Cables pass a robot's elbow joint inside a thin drawn tube, Ø20 outside with a 1 mm wall. The tube's front end has to be held, and its cut edge kept off the cables, which twist and slide there. Heights are from the reducer's output face, forward positive.

- The output face is open inside Ø36. In that opening the reducer's input shaft spins round the tube, and ends 1 behind the face.
- The link screwed onto it has a recess of Ø44.2, 2.1 deep, over the face, and then a bore of Ø27.
- The tube comes from behind and may reach 5 forward of the face.
- Tube, output and link turn together; the tube's rear end is guided elsewhere.
- Load: cable drag only.
- Greased cables, dry surroundings, no access after assembly.
- 1,000 a year.

Cables rub on this piece for years, so it is acetal, which is smooth and needs no finish. At 1,000 a year it is turned from bar, which saves a mould.

The Ø44 flange, 2 mm thick, rests on the output face 4 mm beyond the opening. The link's recess shuts it in with 0.1 mm to spare, so it needs no screws and is not squeezed.

A Ø26 hub carries on to 7 mm and has 0.5 mm all round in the link's bore. From behind, the tube presses into a Ø19.9 seat, 0.1 mm tight, and stops at 5 mm. The last 2 mm of the hub narrow to Ø18, the tube's own bore. That lip covers the cut edge without taking room from the cables, and its mouth is chamfered where they leave.

CAD program (CadQuery, mm):

```python
"""Small tube collar. Pressed on a drawn cable tube, whose edge it keeps off the harness, and shut in between the output and the link.
The output face lies at z = 21, and forward is +Z."""

import cadquery as cq

LEAD_IN = 0.5
out_z, tube, tube_wall, collar_d, way = 21, 20, 1, 44, 27
COLLAR_T = 2
COLLAR_HUB = 5
TUBE_FIT = 0.1

# Diameter of the tube's seat and of the mouth, and the z at which each ends in front.
top = out_z + COLLAR_T + COLLAR_HUB
seat, floor = tube - TUBE_FIT, top - 2
mouth = tube - 2 * tube_wall
hub = (way - 1) / 2

collar = (
    cq.Workplane("XY", origin=(0, 0, out_z))
    .circle(collar_d / 2)
    .extrude(COLLAR_T)
    .faces(">Z")
    .workplane()
    .circle(hub)
    .extrude(COLLAR_HUB)
    .faces("<Z")
    .workplane()
    .cboreHole(mouth, seat, floor - out_z)
)

# A bore with its lead-in, at each end
collar = collar.faces("<Z").edges(cq.selectors.RadiusNthSelector(0)).chamfer(LEAD_IN)
collar = collar.faces(">Z").edges(cq.selectors.RadiusNthSelector(0)).chamfer(LEAD_IN)

result = collar
```
